This is the tip of a foam-bodied drone's fuselage, and it takes the bumps when crews load the aircraft into a van or run it into a fence. It closes a flat, upright fuselage end, 76 mm wide and 60 mm high with a rounded, slightly squared outline, and should meet that outline flush. Measured from the middle of this face, an elliptical ring of 53.8 x 39.8 mm stands 8.5 mm forward, with four 1.7 mm pilot holes, 4.5 mm ahead of the face, at its top, bottom and both sides, for 2.2 x 6.5 mm tapping screws with 4.2 mm heads; 150 caps a year, replaceable in the field.

Bumps call for a tough skin, and replacement for screws instead of glue. I sinter the cap in PA12, since its double curvature would need a mould otherwise.

It is 30 mm long and blunt, and starts from the fuselage's own outline. A recess of 54 x 40 mm slips over the ring with 0.1 mm of play all round. After 8.7 mm it opens into the wider hollow, and nothing in the cap meets the ring's front. So a blow passes through the cap's rim, not through the ring, and spreads over the fuselage's end.

Four 2.4 mm holes point radially at the ring's pilots. Each has a 4.8 mm counterbore that leaves a floor of 1.5 mm, and the screw heads lie well below the surface, out of the air and away from scrapes. The rim round the ring stays solid; ahead of it the cap is hollowed to a shell of about 1.8 mm.

The part in build123d (millimetres):

```python
"""Nose cap. X points forward and Z up; the middle of the fuselage's end lies at (490, 0, -10)."""

import math
from build123d import *

CLEAR = {2: 2.2, 2.2: 2.4, 3: 3.4, 4: 4.5}  # clearance holes
BODY_ROWS = [(-615, 9, 51, 147, 4, 4), (-520, 22, 35, 161, 3.6, 3.8), (-420, 37, 15, 171, 3.2, 3.6), (-330, 56, 2, 173, 3, 3.6), (-200, 77, -8, 170, 3, 3.6), (-60, 91, -15, 166, 3, 3.6), (80, 94, -25, 160, 3, 3.6),
             (200, 93, -41, 148, 3, 3.6), (300, 90, -48, 121, 3, 3.6), (400, 75, -50, 78, 2.6, 3), (460, 54, -47, 44, 2.3, 2.5), (490, 38, -40, 20, 2.2, 2.2)]
WAIST = 0.45  # height of the widest line
NOSE_X, NOSE_Z, NOSE_RING, NOSE_RING_H = BODY_ROWS[-1][0], -12, (27, 20), 9
NOSE_ROWS = [(0, 1), (6, 0.9), (12, 0.78), (18, 0.64), (23, 0.48), (27, 0.31), (29.3, 0.16), (30, 0.06)]  # x, share of the base


def facing(point, direction):
    """A place whose z axis points that way."""
    return Location(Plane(point, z_dir=direction))


def body_section(x, half, bottom, top, n_top, n_bottom):
    mid, turns, edges = bottom + WAIST * (top - bottom), [k * math.pi / 12 for k in range(13)], []
    for high, power in ((top - mid, n_top), (bottom - mid, n_bottom)):
        reach = [(abs(math.cos(t)) ** power + abs(math.sin(t)) ** power) ** (-1 / power) for t in turns]
        points = [(x, half * r * math.cos(t), mid + high * r * math.sin(t)) for t, r in zip(turns, reach)]
        edges.append(Edge.make_spline(points, [(0, 0, high), (0, 0, -high)], parameters=turns, scale=False))
    return Wire(edges)


def nose_screws():
    """Places of the nose cap's screws, under their heads."""
    (wide, high), x = NOSE_RING, NOSE_X + NOSE_RING_H / 2
    return [facing((x, y * (wide + 1.5), NOSE_Z + 2 + z * (high + 1.5)), (0, y, z)) for y, z in ((1, 0), (-1, 0), (0, 1), (0, -1))]


_, half, bottom, top, *n = BODY_ROWS[-1]
shell = lambda rows, wall: Solid.make_loft([body_section(NOSE_X + x - wall, (half - wall) * f, NOSE_Z + (bottom + wall - NOSE_Z) * f, NOSE_Z + (top - wall - NOSE_Z) * f, *n) for x, f in rows])
with BuildPart() as part:
    add(shell(NOSE_ROWS, 0))
    with BuildSketch(Plane.YZ.offset(NOSE_X)):
        with Locations((0, NOSE_Z + 2)):
            Ellipse(*NOSE_RING)
    extrude(amount=NOSE_RING_H, mode=Mode.SUBTRACT)
    add(shell([(10.5, 0.84), *NOSE_ROWS[3:]], 1.8), mode=Mode.SUBTRACT)
    with Locations(*nose_screws()):
        Cylinder(2.4, 15, align=(Align.CENTER, Align.CENTER, Align.MIN), mode=Mode.SUBTRACT)
        Cylinder(CLEAR[2.2] / 2, 6, mode=Mode.SUBTRACT)

result = part.part
```
